The upper end of a gas manifold has to be shut for good. The manifold is an upright stainless square tube, 25 mm outside with a 3 mm wall and 4 mm outer corner radii, cut off square. It carries natural gas at up to 50 mbar, stands inside a hot burner housing and is leak tested after assembly. One is needed for each of 200 machines a year.

Pressure decides nothing here: 0.005 MPa on the 19 × 19 mm opening pushes with only 1.8 N. Tightness does, so the end is closed by a welded plate with no thread or seal that heat could loosen.

The plate is laser cut from 3 mm stainless 304. It has the tube's own outline, 25 × 25 mm with 4 mm corners, and lies on the sawn end. A plug inside the tube would have to fit its inner corners, while this plate is simply lined up with the outside. The seam runs round the outside, where the welder can reach and inspect all of it. At 3 mm the plate matches the tube's wall, so both edges melt alike. It needs no holes and no bends.

The model, in CadQuery:

```python
"""Manifold cap."""

import cadquery as cq

HEAVY = 3
MANIFOLD = 25
MANIFOLD_R = 4

result = (
    cq.Workplane("XY")
    .rect(MANIFOLD, MANIFOLD)
    .extrude(HEAVY)
    .edges("|Z")
    .fillet(MANIFOLD_R)
)
```
